- Leads liquid refrigerant from a condenser's last tube down to a tee in front of the filter drier.
- Coordinates in mm from the cabinet's centre and the bench: x right, y rearward, z up.
- Start: a copper mouth at (83.2, -171, 45.8), facing right, 6.54 in bore, brazing lap 6.
- End: the tee's socket at (90, -47, 31), facing forward, 6.45 in bore, 8 deep to its stop.
- In the way: a frame upright with its inner face at x 105.7, as far back as y -169; a fan shroud at y -97 that reaches out to x 97 from z 48 upward; the base at z 18.3.
- Both ends are fixed to the same base.
- 25 bar, up to 70 °C; silver-brazed. One per machine, 1,000 a year.

The sockets call for 6.35 mm tube. In copper with a 0.75 mm wall it sees 2.5 × 6.35 / 1.5 = 11 MPa at 25 bar, and it brazes to both neighbours. Every bend has a 12.7 mm radius, so one bending tool makes the part.

The line leaves the condenser straight and turns at x 101. The bend then starts 5 mm outside the mouth, clear of the joint, and the tube, still in its bend there, passes the upright's rear edge with 4.3 mm to spare.

From there it slopes down to z 31, so liquid drains toward the drier. At that height it runs under the shroud's edge with almost 14 mm of air. As it passes the shroud it steps in from x 101 to 90, in line with the tee, and ends in a straight piece that enters the socket by its full 8 mm.

Both ends sit on the same base, so it needs no loop for movement.

The model, in CadQuery:

```python
"""Liquid line."""

import cadquery as cq

PANEL_T = 1.21
SMALL_TUBE = 6.35
TUBE_WALL = 0.75
FIN_X = 78
FIN_FRONT = -182
FIN_Z = 26
FIN_H = 230
TUBE_PITCH = 25.4
TUBE_ROW = 22
ROW_TUBES = 8
FAN_Z = FIN_Z + FIN_H / 2
TUBES = [(FIN_FRONT + TUBE_ROW * (row + 0.5), FAN_Z + TUBE_PITCH * (k - 3.75 + row % 2 / 2))
         for row in (2, 1, 0) for k in (range(ROW_TUBES) if row % 2 else reversed(range(ROW_TUBES)))]  # in the order of flow
PLATE_X = FIN_X + PANEL_T
TUBE_END = PLATE_X + 4
LAP = 6
DRIER_X = 90
DRIER_Z = 31
TEE_Y = -34
TEE_STOP = 5
LIQUID_RUN = [(TUBE_END - LAP, *TUBES[-1]), (101, *TUBES[-1]), (101, -132, DRIER_Z), (101, -105, DRIER_Z),
              (DRIER_X, -70, DRIER_Z), (DRIER_X, TEE_Y - TEE_STOP, DRIER_Z)]


def centre_line(run, radius):
    """The run with rounded corners, from its own start."""
    points = [cq.Vector(*p) - cq.Vector(*run[0]) for p in run]
    return cq.Wire.makePolygon(points).fillet(radius)


run = LIQUID_RUN
d = SMALL_TUBE
bore = SMALL_TUBE - 2 * TUBE_WALL
radius = 2 * SMALL_TUBE

result = cq.Workplane("YZ").circle(d / 2).circle(bore / 2).sweep(centre_line(run, radius))
```
